Four diodes of an alternator rectifier return their current to earth through this part, which sheds about 80 W into air at up to 100 °C, moving along Z, and into the bracket it is bolted to. From a datum midway between the mounting axes (X = ±38), with Z = 0 on a terminal board's back, the bracket's seats lie at Z = 18, and the diode bases, 8.5 x 10 mm, at Y = 5.5, X = ±7 and ±21, Z = 4.8 to 14.8. At X = 38 an insulating spacer bears at Z = 11 with 8.1 kN, its 10.6 mm spigot reaching Z = 17.5. At X = -38 a second spacer meets it at Z = 11, and a steel sleeve with a knurled nose, 7.65 mm across before knurling and ending at Z = 15.5, is pressed in and bears 4.5 kN from an M5 screw. Live solder joints at X = 0 and ±14, Y = 13.5 reach Z = 0.65 and need 1.2 mm of air. There is room to Y = 23, and 200,000 are made a year.

Part of the heat leaves through the bracket, so moderate fins will do: 23 of them, 11 mm high at 2.5 pitch. Die-cast A380 gives them with 1.2° of draft and 1 mm tips, leaving about 1 mm of air at the foot. Nickel plate lets the diodes solder into four seats 0.5 deep.

The comb starts at Z = 2, which keeps 1.5 mm from the live joints, and ends at 17.5, so that only the lugs touch the bracket. The middle fin and two at each end stop short.

Both lugs run from Z = 11 to 18. They are 15 wide but 1.25 deeper on the side away from the fins, for a wider seat on the spacers. One has a 10.7 bore for the spigot. The other has a 7.6 counterbore for the nose, whose floor at Z = 15.5 leaves 2.5 mm of metal, and a 5.3 hole for the screw. The sleeve bears there on 21.5 mm² at 209 MPa, against about 290 that I expect the alloy to bear.

The part in build123d (millimetres):

```python
"""Negative sink."""

from math import acos, atan2, cos, hypot, radians, sin, tan
from build123d import *

AXIS = 38                                   # each axis from the middle of the bar
LUG_D, LUG_FROM, LUG_TO = 15, 11, 18        # the lugs sit on the bracket at LUG_TO
LUG_DROP = 1.25                             # they are deeper underneath, for a wider seat on the spacers
LINED_BORE = 10.7
SCREW_HOLE = 5.3                            # ISO 273 fine, for the alternator's ISO 4762 M5 screw, whose head bears on the sleeve
SOCKET_D, SOCKET_TO = 7.6, 15.5             # the sleeve stands on the floor of this counterbore in the negative lug
LEAD_IN = 0.2
DRAFT = 1
FINS, FIN_PITCH, FIN_TIP, FIN_FROM, FIN_TO = 23, 2.5, 1, 2, LUG_TO - 0.5
FIN_CORNER, TIP_R, ROOT_R, BASE_T = 1.5, 0.3, 0.5, 4.5
NEGATIVE_UNDER, NEGATIVE_FIN_H, FIN_DRAFT = 5, 11, 1.2
SHORT_FINS, SHORT_FIN_TO, END_FIN_TO = (-10, 0, 10), 14.5, 7.5
ARM_FROM, ARM_T = 10.5 * FIN_PITCH, 2.5
NEGATIVE_ARM = (ARM_FROM, NEGATIVE_UNDER), (ARM_FROM, NEGATIVE_UNDER + ARM_T), LUG_DROP
PAD_AT, PAD_Z, PAD_L = 4.5, 9, 6.5          # the ejector pads stand PAD_AT pitches from the middle
PIN_D, PIN_DEEP = 2.8, 0.1                  # the ejector's mark on each pad
MARK_X, MARK_D, MARK_DEEP = 30.3, 4.4, 0.3
STATION = 14
STATIONS = [k * STATION for k in (1.5, 0.5, -0.5, -1.5)]
BLOCK_W = 8.5
BLOCK_L = 10
BLOCK_Z = 9.8
SEAT_DEEP, SEAT_PLAY = 0.5, 0.25
ON_EDGE = (Align.CENTER, Align.MIN)
FROM_CORNER = (Align.MIN, Align.MIN)


def lean(depth, draft=DRAFT):
    return depth * tan(radians(draft))


def level(y):
    """A plane square to the fins' height; its own x runs along Z, its y along X."""
    return Plane.ZX.offset(y)


def drafted(sketch, plane, depth, angle=DRAFT):
    """The sketch extruded from the plane, narrowing by the angle on its way."""
    way = plane.z_dir * depth
    with BuildPart() as part:
        for face in sketch.faces():
            prism = extrude(face, abs(depth), dir=way, mode=Mode.PRIVATE).solid()
            add(prism.draft(prism.faces().sort_by(Axis(plane.origin, way))[1:-1], Plane(plane.origin, z_dir=way), angle))
    return part.part


def lug_tangent(x, y, turn, drop=0):
    """Where a line from (x, y) touches the lug's round, `drop` under the axis at +AXIS."""
    angle = atan2(y + drop, x - AXIS) + turn * acos(LUG_D / 2 / hypot(x - AXIS, y + drop))
    return AXIS + LUG_D / 2 * cos(angle), LUG_D / 2 * sin(angle) - drop


def lug_outline(arm, side):
    """A round lug with the arm that ties it to the base."""
    low, high, drop = arm
    with BuildSketch() as lug:
        Polygon(low, lug_tangent(*low, 1, drop), lug_tangent(*high, -1), high, align=None)
        with Locations((AXIS, -drop / 2)):
            SlotOverall(LUG_D + drop, LUG_D, rotation=90) if drop else Circle(LUG_D / 2)
        if side < 0:
            mirror(about=Plane.YZ, mode=Mode.REPLACE)
    return lug.sketch


def lugs(arm, places):
    """Two bored lugs: (side, from, to, bore)."""
    with BuildPart() as part:
        for side, start, end, bore in places:
            with BuildSketch(Plane.XY.offset(start)):
                add(lug_outline(arm, side))
                with Locations((side * AXIS, 0)):
                    Circle(bore / 2, mode=Mode.SUBTRACT)
            extrude(amount=end - start, dir=(0, 0, 1))
    return part.part


def mouths(part, z):
    """The rims of the bores in the lug faces at z."""
    return part.edges().filter_by(lambda edge: edge.is_closed).filter_by(Plane.XY).filter_by_position(Axis.Z, z - LEAD_IN, z + LEAD_IN)


def finned_base(under, base_t, fins, pitch, fin_h, fin_to, draft, corner):
    """A base with four diode seats on one side, and fins and two ejector pads on the other."""
    high, pads = base_t + fin_h, [(PAD_Z, side * PAD_AT * pitch) for side in (1, -1)]
    foot = FIN_TIP + 2 * lean(high, draft)
    with BuildPart() as part:
        with BuildSketch() as comb:
            with Locations((0, under)):
                Rectangle((fins - 1) * pitch, base_t, align=ON_EDGE)
                with GridLocations(pitch, 0, fins, 1):
                    Trapezoid(foot, high, 90 - draft, align=ON_EDGE)
            fillet(comb.vertices().group_by(Axis.Y)[1], ROOT_R)
            fillet(comb.vertices().group_by(Axis.Y)[-1], TIP_R)
        extrude(amount=fin_to)
        with BuildSketch(level(under), mode=Mode.PRIVATE) as pad, Locations(pads):
            Rectangle(PAD_L, pitch + foot - FIN_TIP)
            with GridLocations(PAD_L, 0, 2, 1):     # the gap ends round at each side of a pad
                Circle((pitch - foot + TIP_R) / 2, mode=Mode.SUBTRACT)
        add(drafted(pad.sketch, level(under), high, draft))
        with BuildSketch(Plane.ZY) as flank:
            with Locations(((FIN_FROM + fin_to) / 2, under)):
                Trapezoid(fin_to - FIN_FROM, high, 90 - DRAFT, align=ON_EDGE)
            fillet(flank.vertices().group_by(Axis.Y)[-1].sort_by(Axis.X)[0], corner)
        extrude(amount=AXIS, both=True, mode=Mode.INTERSECT)
        with BuildSketch(level(under + high)), Locations(pads):     # ejector marks
            Circle(PIN_D / 2)
        extrude(amount=-PIN_DEEP, mode=Mode.SUBTRACT)
        with BuildSketch(level(under)):
            with Locations([(BLOCK_Z, x) for x in STATIONS]):
                RectangleRounded(BLOCK_L + 2 * SEAT_PLAY, BLOCK_W + 2 * SEAT_PLAY, ROOT_R)
        extrude(amount=SEAT_DEEP, taper=10, mode=Mode.SUBTRACT)
    return part.part


NEGATIVE_LUGS = [(1, LUG_FROM, LUG_TO, LINED_BORE), (-1, LUG_FROM, LUG_TO, SCREW_HOLE)]

flat = NEGATIVE_UNDER + ARM_T
with BuildPart() as part:
    add(finned_base(NEGATIVE_UNDER, BASE_T, FINS, FIN_PITCH, NEGATIVE_FIN_H, FIN_TO, FIN_DRAFT, FIN_CORNER))
    # The middle fin and the two at each end stop short.
    for fins, foot, end in (SHORT_FINS, NEGATIVE_UNDER + BASE_T, SHORT_FIN_TO), ((-(FINS // 2), FINS // 2), flat, END_FIN_TO):
        with BuildSketch([Plane.ZY.offset(k * FIN_PITCH) for k in fins]):
            with Locations((end, foot)):
                Trapezoid(FIN_TO, 2 * NEGATIVE_FIN_H, 90 + DRAFT, 90, align=FROM_CORNER)
        extrude(amount=FIN_PITCH / 2, both=True, mode=Mode.SUBTRACT)
    add(lugs(NEGATIVE_ARM, NEGATIVE_LUGS))
    with BuildSketch(Plane.XY.offset(LUG_FROM)), Locations((-AXIS, 0)):
        Circle(SOCKET_D / 2)
    extrude(amount=SOCKET_TO - LUG_FROM, mode=Mode.SUBTRACT)
    chamfer(mouths(part, LUG_FROM), LEAD_IN)
    with BuildSketch(level(flat)):      # ejector marks
        with Locations([((LUG_FROM + LUG_TO) / 2, x) for x in (MARK_X, -MARK_X)]):
            Circle(MARK_D / 2)
    extrude(amount=-MARK_DEEP, mode=Mode.SUBTRACT)

result = part.part
```
